On each side of a racing quadcopter's nose camera stands a support that holds it at an angle set by hand. The same part serves left and right. Datum: the camera's side face, on the base plate, directly below the tilt axis.

- Tilt axis 14 mm up. An M2 screw from outside enters the camera here and must clamp it. The camera weighs about 12 g.
- A 1.5 mm side plate has its inner face 2.6 mm outboard and its lower edge 4 mm up; it needs support there.
- An M2.5 x 5 screw holds that plate, 7.5 mm up. Its tip must reach past the datum face as a tilt stop.
- Two M2 x 6 screws come up through the base, 4 mm outboard and 2.2 mm either side of the axis. They reach 3.1 mm above the base.
- 4,000 a year.

The screws come from two directions, so the part is an upright on a foot, milled from 7075-T6 bar. A folded sheet would leave too little thread for either set.

The upright is 2.6 mm thick and fills the space between camera and side plate. That gives the M2.5 screw nearly six turns of thread, and lets its tip pass through to stop the camera. The pivot hole is plain, 2.2 mm, so its screw pulls the camera against the upright and friction holds the angle.

The foot is 6 mm deep and 4 mm high. Its top is the ledge that carries the side plate. The M2 threads run through it, and the screws end 0.9 mm below the plate.

At 8 mm wide, the part leaves material round the two foot screws. The top is rounded to a 4 mm radius about the pivot. It is symmetric fore and aft, so one part fits both sides.

CAD program (CadQuery, mm):

```python
"""Camera bracket."""

import cadquery as cq

SIDES = (-1, 1)
M2 = 2
M2_CLEAR = 2.2
M25 = 2.5
BASE_Z, BASE_T = 2, 3
DECK = BASE_Z + BASE_T
PIVOT_Z = 19
POST_IN, POST_T, POST_W = 14, 2.6, 8
FOOT_OUT, FOOT_H = 20, 4
FOOT_SCREW_X = 18
FOOT_SCREW_PITCH = 4.4
STOP_ARM = 6.5  # from the camera's pivot down to the side screw, whose tip ends the tilt


def post_outline(height, radius):
    """A post seen from the side: y across, z up."""
    half = POST_W / 2
    return (
        cq.Workplane("YZ")
        .moveTo(-half, height - radius)
        .lineTo(-half, 0)
        .lineTo(half, 0)
        .lineTo(half, height - radius)
        .threePointArc((0, height), (-half, height - radius))
        .close()
    )


def post(height, radius, screw_height):
    """An upright on a foot, whose ledge carries the side plate. x = 0 is its inner face."""
    foot = cq.Workplane("XY").box(FOOT_OUT - POST_IN, POST_W, FOOT_H, centered=(False, True, False))
    side_screw = cq.Workplane("YZ").center(0, screw_height).circle(M25 / 2).extrude(POST_T)
    foot_screws = (
        cq.Workplane("XY")
        .pushPoints([(FOOT_SCREW_X - POST_IN, k * FOOT_SCREW_PITCH / 2) for k in SIDES])
        .circle(M2 / 2)
        .extrude(FOOT_H)
    )
    return post_outline(height, radius).extrude(POST_T).union(foot).cut(side_screw).cut(foot_screws)


PIVOT_H = PIVOT_Z - DECK
CAMERA_POST = (PIVOT_H + POST_W / 2, POST_W / 2, PIVOT_H - STOP_ARM)

pivot_hole = cq.Workplane("YZ").center(0, PIVOT_H).circle(M2_CLEAR / 2).extrude(POST_T)
bracket = post(*CAMERA_POST).cut(pivot_hole)

result = bracket
```
